Design the left wall of the cage that guards a racing quadcopter's camera and holds up the front of its top plate, 35 mm above the deck. Positions are (y aft of the aircraft's centre, height above the deck) in mm. M3 screws enter 17 from the centreline, from above at y -53 and -31 and from below at y -53; near y -38.5 the deck, 1.5 thick, has room for a locating feature. The camera's bracket lies against the inner face, 14.5 from the centreline, and takes two M2 screws from outside at (-48.9, 18.9) and (-44.4, 28). A key must reach the camera's pivot screw at (-40.6, 20.5). Propeller tips pass 21.7 from the centreline, so nothing may stand out that far. The wall carries about 8 N in flight, and knocks in a crash. Yearly need: 1,500.

Knocks decide the material: the wall is milled from aluminium 7075-T6, 5 mm thick, then tapped and anodised. Five millimetres leaves 1 mm of metal on each side of the M3 threads in its edges, and keeps the outer face 19.5 mm from the centreline, 2.2 mm inside the propeller limit. Toward the nose the two front holes set the shape of the leg: it keeps its full depth up to height 5.6 and again from 28.6, and is slimmer only between. With these steps 2 mm nearer the ends, the holes' 2.5 mm drill, 6.2 mm deep, would break out through the front of the leg, by 0.5 mm at the foot and 0.2 mm at the top. Where they are, they leave 1 mm of metal in front of the drill at the foot and 1.5 mm at the top.

A pocket in the outer face leaves a 2.5 mm web. The heads of the bracket's M2 screws, 2 mm high, sink into it and stay clear of the blades. Their holes are short slots, and a longer slot centred on the pivot lets the key through. A window below takes out more metal.

The wall stands on its front foot only; the lower bar clears the deck by 1.5 mm. One screw would let it turn, so a lug 2.5 mm long and as thick as the web reaches 1.3 mm into the deck at y -38.5 and stays within its thickness.

The part in CadQuery (millimetres):

```python
"""Cage left."""

import math
import cadquery as cq

M2_CLEAR = 2.2
CAGE_H = 35
CAGE_T = 5
CAGE_WEB = 2.5
EDGE_BREAK = 0.4
CAGE_SCREWS_Y = (-53, -31)
CAGE_OUTLINE = [(-56.6, 0, 0), (-49.9, 0, 0), (-48.6, 1.5, 1.6), (-33.3, 1.5, 3), (-33.3, 6, 3), (-37, 13, 4), (-35.6, 23, 10), (-33.6, 28.6, 1.6),
                (-28, 30, 1), (-28, CAGE_H, 0), (-56.6, CAGE_H, 0), (-56.6, 28.6, 0.8), (-53.6, 26.6, 1.6), (-55.2, 17, 30), (-53.6, 8, 1.6), (-56.6, 5.6, 0.8)]  # the front edge's steps leave 1 mm of metal or more in front of the drilled holes
CAGE_RECESS = [(-50.4, 3.8, 1.6), (-36, 3.8, 1.6), (-39.2, 12.8, 4), (-37.3, 23.5, 10), (-35.6, 31.5, 1.6), (-50.4, 31.5, 1.6), (-51.9, 17, 30)]
CAGE_WINDOW = [(-50, 4.2, 1.3), (-36.8, 4.2, 1.3), (-40.2, 12, 2), (-44, 14, 2), (-51, 14, 1.3)]
CAGE_SLOTS = [((-39.9, 24.5), (-41.3, 16.5), M2_CLEAR), ((-46.3, 28), (-43.3, 28), 2.4), ((-48.9, 18.9), (-45, 17.2), 2.4)]
CAGE_EYE, CAGE_EYE_AT = 3.2, (-45.7, 22.7)
LUG_Y = -38.5
LUG_L = 2.5
LUG_DEPTH = 1.3
TAP_DRILL, TAP_DEPTH, DRILL_DEPTH, TAP_SINK = 2.5, 5.3, 6.2, 3.6  # M3 in the edges, countersunk
DRILL_POINT = TAP_DRILL / 2 / math.tan(math.radians(59))


def outline(corners):
    """A sketch through corners (x, y, radius), given anticlockwise."""
    points = [c[:2] for c in corners]
    face = cq.Sketch().polygon(points + points[:1])
    for x, y, r in corners:
        if r:
            face = face.reset().vertices(cq.selectors.NearestToPointSelector((x, y, 0))).fillet(r)
    return face.reset()


def slot(start, end, width):
    """The room of a slot between two end centres, right through the cage."""
    dx, dy = end[0] - start[0], end[1] - start[1]
    return (
        cq.Workplane("XY")
        .pushPoints([((start[0] + end[0]) / 2, (start[1] + end[1]) / 2)])
        .slot2D(math.hypot(dx, dy) + width, width, math.degrees(math.atan2(dy, dx)))
        .extrude(CAGE_T, both=True)
    )


def edge_tap():
    """The room of an M3 hole in an edge, from z = 0 down."""
    return (
        cq.Workplane("XZ")
        .polyline([(0, 0), (0, -DRILL_DEPTH - DRILL_POINT), (TAP_DRILL / 2, -DRILL_DEPTH), (TAP_DRILL / 2, -TAP_DEPTH), (1.5, -TAP_DEPTH),
                   (1.5, 1.5 - TAP_SINK / 2), (TAP_SINK / 2, 0)])
        .close()
        .revolve(360, (0, 0, 0), (0, 1, 0))
    )


def cage_lug():
    """The lug with the piece of the lower bar that it grows from."""
    front, rear, bar = LUG_Y - LUG_L / 2, LUG_Y + LUG_L / 2, CAGE_OUTLINE[2][1]
    return outline([(front, -LUG_DEPTH, 0.5), (rear, -LUG_DEPTH, 0.5), (rear, bar, 1.5), (rear + 1.8, bar, 0), (rear + 1.8, bar + 1, 0),
                    (front - 1.8, bar + 1, 0), (front - 1.8, bar, 0), (front, bar, 1.5)])


def make_cage_left():
    """Lies flat: x runs aft, y up, z outward from mid-thickness, 17 from the aircraft's centreline. The bracket's screws sit in the short slots; the long one lets a key reach the camera's screw."""
    cage = (
        cq.Workplane("XY", origin=(0, 0, -CAGE_T / 2))
        .placeSketch(outline(CAGE_OUTLINE))
        .extrude(CAGE_T)
        .faces("<Z or >Z")
        .edges()
        .chamfer(EDGE_BREAK)
    )
    lug = cq.Workplane("XY", origin=(0, 0, -CAGE_T / 2)).placeSketch(cage_lug()).extrude(CAGE_WEB)
    recess = cq.Workplane("XY", origin=(0, 0, CAGE_WEB - CAGE_T / 2)).placeSketch(outline(CAGE_RECESS)).extrude(CAGE_T)
    window = cq.Workplane("XY", origin=(0, 0, -CAGE_T)).placeSketch(outline(CAGE_WINDOW)).extrude(2 * CAGE_T)
    eye = cq.Workplane("XY").pushPoints([CAGE_EYE_AT]).circle(CAGE_EYE / 2).extrude(CAGE_T, both=True)
    cage = cage.union(lug).cut(recess).cut(window).cut(eye)
    for start, end, width in CAGE_SLOTS:
        cage = cage.cut(slot(start, end, width))

    top_tap = edge_tap().rotate((0, 0, 0), (1, 0, 0), -90)
    for y in CAGE_SCREWS_Y:
        cage = cage.cut(top_tap.translate((y, CAGE_H, 0)))
    bottom_tap = edge_tap().rotate((0, 0, 0), (1, 0, 0), 90)
    return cage.cut(bottom_tap.translate((CAGE_SCREWS_Y[0], 0, 0)))


result = make_cage_left()
```
